In the swivelling drive of a small robot, a gear on an upright shaft must turn a horizontal axle 1.25 times per turn, through a nylon pinion of 16 teeth, module 0.6, on axes that cross at 90 degrees. Heights are in mm above the axle's axis: the shaft offers a knurled seat 3.6 across from a shoulder at 3.56 up to 6.5, and the housing's hub, 9.2 across, ends at 7.0 and turns against the gear's back. The housing leaves 16.6 mm of width. The gear runs greased at up to 133 rpm with 14 mN m at wheel slip, and 200,000 are made a year.

The ratio of 1.25 to a 16-tooth pinion asks for 20 teeth of module 0.6. I mould the gear in acetal, which wears well against the nylon pinion. The teeth are 2.6 mm wide. At their mean radius of 5 mm the force is 14 / 5 = 2.8 N; on one tooth that gives about 2.8 / (2.6 x 0.5 x 0.3) = 7 MPa in bending, far below acetal's strength.

The teeth run into a shroud 1 mm thick at the back. It supports their outer ends and gives a flat ring for the housing's hub, with 0.15 mm of play. The whole gear is 13 mm across and clears the housing.

The bore is 3.52 mm, a press fit on the 3.6 mm knurl, with a lead-in at the toothed end, which goes on first. The gear seats on the shaft's shoulder, which sets the mesh. The pin gate lies on the back, outside the ring that the hub runs on.

CAD program (build123d, mm):

```python
"""Bevel gear."""

from functools import cache
from math import acos, atan2, cos, degrees, hypot, pi, radians, sin, tan
from build123d import *

def polar(r, angle, about=(0, 0)):
    return (about[0] + r * cos(radians(angle)), about[1] + r * sin(radians(angle)))


TIGHT = 0.08
CUT, KEEP, APART = Mode.SUBTRACT, Mode.INTERSECT, Mode.PRIVATE
CROWN_SEAT_D = 3.6
BEVEL_MODULE, CROWN_TEETH, AXLE_TEETH, BEVEL_FACE = 0.6, 20, 16, 2.6
CROWN_BACK = 6.85
BACKLASH = 0.09


def outline(points, rounds=None):
    """A polygon; rounds gives the radius at some of its corners, by their number."""
    area = sum(a[0] * b[1] - b[0] * a[1] for a, b in zip(points, [*points[1:], points[0]]))
    with BuildSketch() as sketch:
        Polygon(*(points if area > 0 else points[::-1]), align=None)
        for corner, radius in (rounds or {}).items():
            fillet(sketch.vertices().sort_by_distance((*points[corner], 0))[0], radius)
    return sketch.sketch


def turned(profile, spots=((0, 0),), mode=Mode.ADD, rounds=None):
    """An (r, z) profile, revolved about an upright axis at each spot."""
    solid = revolve(Plane.XZ * outline(profile, rounds), Axis.Z, mode=APART)
    with Locations(*spots):
        return add(solid, mode=mode)


def bores(d, z0, z1, spots=((0, 0),), lead=0.25, narrows=0):
    """Pin holes from their mouth z0, which has a lead-in, to z1."""
    step = lead if z1 > z0 else -lead
    mouth = [(d / 2 + lead, z0), (d / 2, z0 + step)] if lead else [(d / 2, z0)]
    turned([(0, z0), *mouth, (d / 2 - narrows, z1), (0, z1)], spots, CUT)


def flank(module, teeth, shift, depth=1.25):
    """(radius, half angle) of an involute tooth at its root, base, middle and tip."""
    pitch, pressure = module * teeth / 2, radians(20)
    base, root, tip = pitch * cos(pressure), pitch - (depth - shift) * module, pitch + (1 + shift) * module
    involute = lambda a: tan(a) - a
    at_base = (module * (pi / 2 + 2 * shift * tan(pressure)) - BACKLASH) / (2 * pitch) + involute(pressure)
    start = max(base, root + 0.1)
    curve = [(r, at_base - involute(acos(base / r))) for r in (start, (start + tip) / 2, tip)]
    return [(root, curve[0][1]), *curve]


def toothed(points, teeth):
    """The outline of a wheel from one flank's points, with a tooth on +x."""
    rise, fall = ([polar(r, side * degrees(half)) for r, half in points] for side in (-1, 1))
    with BuildLine() as tooth:
        Line(*rise[:2])
        ThreePointArc(*rise[1:])
        ThreePointArc(rise[-1], (points[-1][0], 0), fall[-1])
        ThreePointArc(*fall[:0:-1])
        Line(*fall[1::-1])
        Line(fall[0], polar(points[0][0], 360 / teeth - degrees(points[0][1])))
    return Face(Wire([edge.rotate(Axis.Z, 360 * k / teeth) for k in range(teeth) for edge in tooth.edges()]))


def bevel(teeth, mate, back, bore):
    """A straight bevel gear, its apex at the origin, its teeth running into a shroud at the back."""
    cone, r, h = atan2(teeth, mate), BEVEL_MODULE * teeth / 2, BEVEL_MODULE * mate / 2
    on_back_cone = [(r + (s := rho - r / cos(cone)) * cos(cone), h - s * sin(cone), half / cos(cone))
                    for rho, half in flank(BEVEL_MODULE, teeth / cos(cone), 0)]
    section = lambda z: Pos(0, 0, z) * toothed([(a * z / b, half) for a, b, half in on_back_cone], teeth)
    (root_r, root_z, _), (tip_r, tip_z, _), toe = on_back_cone[0], on_back_cone[-1], 1 - BEVEL_FACE / hypot(r, h)
    loft([section(toe * tip_z - 0.3), section(back - 0.5)], ruled=True)
    turned([(0, toe * root_z), (toe * root_r - 0.1, toe * root_z), (toe * tip_r + 0.1, toe * tip_z - 0.1), (tip_r, toe * tip_z - 0.1),
            (tip_r, back), (0, back)], mode=KEEP)
    turned([(0, back - 1.05), (tip_r + 0.1, back - 1.05), (tip_r + 0.1, back), (0, back)])
    bores(bore, toe * root_z, back)


@cache
def make_bevel_gear():
    with BuildPart() as gear:
        bevel(CROWN_TEETH, AXLE_TEETH, CROWN_BACK, CROWN_SEAT_D - TIGHT)
    return gear.part


result = make_bevel_gear()
```
